A robot's tool plate is taken off now and then and must go back to the same place. Its wrist ends in a standard flange, ISO 9409-1-40-4-M6, with a centring recess 25.01 mm across and 6.5 mm deep. The plate is aluminium, 8 mm thick, with a reamed 25 mm hole over the recess.

Something has to locate the one in the other:
- It stays with the plate when that is removed.
- The plate must seat flat on the flange.
- A 9 mm hose and a 7 mm cable pass up through the middle, side by side. The flange's own bore is 18 mm.
- The tooling weighs 25 kg and can hang sideways. Separate screws clamp the plate, and a dowel sets its angle.
- Silane vapour and cleaning fluids are about.
- One piece a year.

What is asked for is a hollow spigot, so I turn a plain ring from stainless 303 bar. It resists the fluids and wears less than aluminium when the plate is refitted.

The ring has two diameters. The upper 7 mm is 25.05 mm across and is pressed into the plate's 25 mm hole, so it cannot be lost. The lower 6 mm is 24.98 mm and slides into the recess with 0.03 mm of play. A 1 mm taper joins the two. Being 6 mm long in a recess of 6.5 mm, the spigot never touches bottom, and the plate sits on the flange's face.

The bore is 18 mm, like the flange's, which leaves no step; hose and cable need 16 mm side by side. Its upper edge is bevelled by 1 mm, where both bend away over the plate.

Hanging sideways, 25 kg is 245 N on about 25 x 5 mm, or 2 MPa, so the 3.5 mm wall is ample.

The part in CadQuery (millimetres):

```python
"""Centring ring."""

import cadquery as cq

NECK_BORE = 18
FLANGE_PILOT = (25, 6)
TOOL_T = 8


def make_centring_ring():
    """Pressed into the tool plate, whose underside is z = 0, it enters the flange"""
    d, deep = FLANGE_PILOT
    bore, pilot, seat = NECK_BORE / 2, (d - 0.02) / 2, (d + 0.05) / 2
    return (
        cq.Workplane("XZ")
        .polyline([
            (bore + 0.5, -deep),
            (pilot - 0.5, -deep),
            (pilot, -deep + 0.5),
            (pilot, 0),
            (seat, 1),
            (seat, TOOL_T - 0.3),
            (seat - 0.3, TOOL_T),
            (bore + 1, TOOL_T),
            (bore, TOOL_T - 1),
            (bore, -deep + 0.5),
        ])
        .close()
        .revolve(360, (0, 0, 0), (0, 1, 0))
    )


result = make_centring_ring()
```
